- This part closes the back of a welded cabinet base, gives access to the electrics and carries the mains connections.
- Datum: x = 0 in the middle, z = 0 on the floor. The base's skirt starts at z = 110.
- Side skins: inner faces at x = ±423; their tops are folded inward at z = 793 to 795, as far as x = ±375.
- A frame rail, z = 110 to 160, lies 2 mm inside the cabinet's rear plane.
- Worktop decks, top at z = 795, end 27 mm in front of the rear plane. A 10 mm sealing strip must bridge that joint.
- Access: at least 600 x 400 mm between z = 180 and 660, closed by a cover put on from behind.
- Main switch at x = -250, z = 690: 10.5 mm centre hole, four M4 on a 36 mm square.
- Mains inlet at x = -170, z = 690: cut-out 32.5 x 24.6 mm, two M3 42 mm apart.
- 120 a year.

Most of this piece is a large hole, so the rim around it must stay flat and take the cover's screws.

2 mm DC01, laser-cut with one fold, fits between the side skins and is welded to them and to the low rail. The powder coat follows the welding.

The top edge is folded forward by 25 mm over x = ±372. That stiffens the skin and brings its edge within 2 mm of the decks, so the strip can bridge the joint. Outside x = ±374 the sheet stops at z = 793, under the side skins' folds.

The access opening is 660 x 455 mm with 10 mm corners, z = 190 to 645. Eight 5.4 mm holes lie 9 mm outside it and take M4 clinch nuts, so the cover comes off from behind without loose nuts. The switch and inlet cut-outs are lasered in the same pass, in the band above the opening.

CAD program (CadQuery, mm):

```python
"""Rear skin. Seen from the front, x runs to the right and y up from the floor (the brief's z); z runs forward from the skin's rear face."""

import cadquery as cq

SKIN = 2
HALF = 425
SKIRT = 110
DECK = 795
PILLAR = 50
INNER = HALF - PILLAR
HATCH_X = 330
HATCH_Z = (190, 645)
INLET_Z, ISOLATOR_X, ISOLATOR_PITCH, INLET_X = 690, -250, 36, -170
INLET, INLET_PITCH = (32.5, 24.6), 42  # cut-out and screws of an IEC 60320 C20 inlet
CLEAR = {3: 3.4, 4: 4.5, 5: 5.5, 6: 6.6, 8: 9, 10: 11}
CLINCH = {3: (4.2, 6.3, 1.5), 4: (5.4, 7.9, 2), 5: (6.4, 8.7, 2), 6: (8.7, 11, 4)}  # hole, body, height


def pm(half, middle=0):
    return (middle - half, middle + half)


def grid(xs, ys):
    return [(x, y) for x in xs for y in ys]


def mid(pair):
    return (pair[0] + pair[1]) / 2


def span(pair):
    return pair[1] - pair[0]


def slab(xs, ys, zs, corner):
    """A plate or a window with rounded corners."""
    return (
        cq.Workplane("XY", origin=(mid(xs), mid(ys), zs[0]))
        .rect(span(xs), span(ys))
        .extrude(span(zs))
        .edges("|Z")
        .fillet(corner)
    )


def fold(length, t, leg):
    """A folded edge, centred on x: inside radius t, its outer face on the deck line."""
    return (
        cq.Workplane("YZ", origin=(-length / 2, DECK, 0))
        .moveTo(-3 * t, 0)
        .lineTo(-2 * t, 0)
        .tangentArcPoint((0, 2 * t), relative=False)
        .lineTo(0, leg)
        .lineTo(-t, leg)
        .lineTo(-t, 2 * t)
        .tangentArcPoint((-2 * t, t), relative=False)
        .lineTo(-3 * t, t)
        .close()
        .extrude(length)
    )


HATCH_SCREWS = grid((-HATCH_X - 9, -110, 110, HATCH_X + 9), (HATCH_Z[0] - 9, HATCH_Z[1] + 9))
INLET_SCREWS = grid(pm(INLET_PITCH / 2, INLET_X), [INLET_Z])
ISOLATOR_SCREWS = grid(pm(ISOLATOR_PITCH / 2, ISOLATOR_X), pm(ISOLATOR_PITCH / 2, INLET_Z))


def make_rear_skin():
    wide = HALF - SKIN
    long = 2 * (INNER - 3)
    half = [(wide, SKIRT), (wide, DECK - 5), (wide - 3, DECK - SKIN), (INNER - 1, DECK - SKIN), (INNER - 1, DECK)]
    skin = cq.Workplane("XY").polyline(half + [(-x, y) for x, y in half[::-1]]).close().extrude(SKIN)

    # the top edge folds forward, with a relief slot at each end
    bend = cq.Workplane("XY").center(0, DECK - SKIN).rect(long, 2 * SKIN).extrude(SKIN)
    reliefs = (
        cq.Workplane("XY")
        .pushPoints([(x, DECK) for x in pm((long + SKIN) / 2)])
        .slot2D(6 * SKIN, SKIN, 90)
        .extrude(SKIN)
    )
    skin = skin.cut(bend).cut(reliefs).union(fold(long, SKIN, 25))

    skin = skin.cut(slab(pm(HATCH_X), HATCH_Z, (0, SKIN), 10))
    skin = skin.cut(slab(pm(INLET[0] / 2, INLET_X), pm(INLET[1] / 2, INLET_Z), (0, SKIN), 3))
    for points, d in (
        (HATCH_SCREWS, CLINCH[4][0]),
        ([(ISOLATOR_X, INLET_Z)], 10.5),
        (ISOLATOR_SCREWS, CLEAR[4]),
        (INLET_SCREWS, CLEAR[3]),
    ):
        skin = skin.cut(cq.Workplane("XY").pushPoints(points).circle(d / 2).extrude(SKIN))
    return skin


result = make_rear_skin()
```
